Each side of a model oil pump has a crank that drives its rocking beam. It is the piece people watch turn, and should suggest the heavy weighted crank of an oilfield pump.

- It goes on the end of a plastic motor shaft, 5.4 mm across and 3.7 mm over two flats, which runs 2.5 mm beyond the disc behind the crank. A screw with a 6 mm washer head closes the end.
- A 2 mm steel pin stands 12.5 mm from the shaft's middle, on a line parallel to the flats. It is pushed in by hand from behind; its shank slides, and a knurl 0.1 mm proud grips last.
- Both cranks must stand in phase.
- Torque: 0.04 N·m at most from the motor, at about 70 turns a minute; up to 0.2 N·m from a hand on the beam, until the gears turn backwards.
- Room: 44 mm round the shaft.
- 40,000 a year.

The shaft leaves 2.5 mm for the crank, so it is one thickness of laser-cut plywood. The flats carry the torque, and they line up the cranks, either in phase or half a turn out.

If one crank takes the whole 40 N·mm, the edge pressure on its 3.9 mm flats is 6 x 40 / (2.5 x 3.9²), about 6 MPa. A hand's 0.2 N·m would make it some 30 MPa, which needs a test. The hole is 3.66 mm over the flats, 0.04 mm tight, for a push fit by hand.

The pin's hole is 1.99 mm: the plain shank slides under a thumb and the knurl bites at the end.

The outline is for looks. Two wings make it 45 mm across, and it runs from 11.5 mm behind the shaft to 28 mm beyond it on the pin's side. The furthest corner sweeps 29 mm, well inside the room. Two 1.8 mm holes flank the shaft.

The model, in CadQuery:

```python
"""Crank."""

import cadquery as cq

PLY = 2.5  # as gauged: each batch, 2.3 to 2.7 thick, is cut to its own figure, and a kit comes from one batch
THROW = 12.5
ROD_D = 2
PIN_SEAT = ROD_D - 0.01  # the plain shank slides through it under a thumb
ROUND_GRIP, FLATS_GRIP = 0.01, 0.04  # cranks and hub discs go on the shaft by hand, and are tight on the flats that drive them
CRANK_HALF, CRANK_HEEL, CRANK_CORNER = 12, -11.5, 3
WING_UNDER, WING_TIP, WING_SHOULDER, WING_CROWN, WING_ROOT = 4.5, 22.5, (21.5, 10), (17, 13.7), (11.5, 16.5)
CRANK_TOP, CRANK_TOP_HALF = 28, 10
CRANK_HOLE_D, CRANK_HOLE_PITCH = 1.8, 10.5
SHAFT_D = 5.4
SHAFT_FLATS = 3.7


def double_flat(diameter, flats):
    """A circle with two flats square to x: the section of the motor shaft."""
    return cq.Sketch().circle(diameter / 2).rect(flats, 2 * diameter, mode="i")


shaft = (
    cq.Workplane("XY")
    .placeSketch(double_flat(SHAFT_D - ROUND_GRIP, SHAFT_FLATS - FLATS_GRIP))
    .extrude(PLY)
)

crank = (
    cq.Workplane("XY")
    .moveTo(0, CRANK_HEEL)
    .lineTo(CRANK_HALF, CRANK_HEEL)
    .lineTo(CRANK_HALF, WING_UNDER)
    .lineTo(WING_TIP, WING_UNDER)
    .lineTo(*WING_SHOULDER)
    .threePointArc(WING_CROWN, WING_ROOT)
    .lineTo(CRANK_TOP_HALF, CRANK_TOP)
    .lineTo(0, CRANK_TOP)
    .mirrorY()
    .extrude(PLY)
    .edges("|Z")
    .edges("<Y or >Y")
    .fillet(CRANK_CORNER)
    .cut(shaft)
    .faces(">Z")
    .workplane(origin=(0, 0, PLY))
    .pushPoints([(-CRANK_HOLE_PITCH / 2, 0), (CRANK_HOLE_PITCH / 2, 0)])
    .hole(CRANK_HOLE_D)
    .faces(">Z")
    .workplane(origin=(0, 0, PLY))
    .pushPoints([(0, THROW)])
    .hole(PIN_SEAT)
)

result = crank
```
